At each corner of a mobile robot the plastic top cover is screwed to a steel cap, 40 mm across and 6 mm thick, and this part holds that cap up from the steel deck over the castor. The deck's top face is the datum: the cap's underside lies 181.7 mm above it. People step on the cover, so 800 N may press on the edge of the cap, 20 mm off the axis. The cover's M6 screw comes through the cap and ends 2.7 mm below it. On the deck, an electronics tray ends 21 mm inboard of the axis, and the deck's bend begins 17 mm outboard. The robot works indoors, and 1,200 of these posts are needed a year.

A short column with a screw tip entering its upper end suggests a tube. S235 tube, 25 mm across with a 3 mm wall, is sawn square to 181.7 mm and welded to the deck and the cap, so it needs no flange or thread of its own.

A foot on the cap's edge gives 800 N × 20 mm = 16 N m. On this section that is 16 MPa of bending, plus 4 MPa of direct pressure, so strength leaves ample room for a careless step. The 19 mm bore clears the M6 screw.

The outside radius of 12.5 mm leaves 8.5 mm to the electronics tray and 4.5 mm to the deck's bend, so the tube stands on flat metal with room for a weld.

The part in build123d (millimetres):

```python
"""Pillar."""

from build123d import *

TOP_Z = 302
WALL = 3.2
BOND = 0.1
PLATE_T = 6
DECK_Z = 103
DECK_T = 8
DECK_TOP = DECK_Z + DECK_T
PILLAR_D = 25
PILLAR_WALL = 3
PILLAR_TOP = TOP_Z - WALL - BOND - PLATE_T
ON_FLOOR = (Align.CENTER, Align.CENTER, Align.MIN)


def holes(d, places, depth=None):
    with Locations(*places):
        Hole(d / 2, depth)


outer = PILLAR_D
inner = PILLAR_D - 2 * PILLAR_WALL
t = PILLAR_TOP - DECK_TOP

with BuildPart() as ring:
    Cylinder(outer / 2, t, align=ON_FLOOR)
    holes(inner, [(0, 0)])

result = ring.part
```
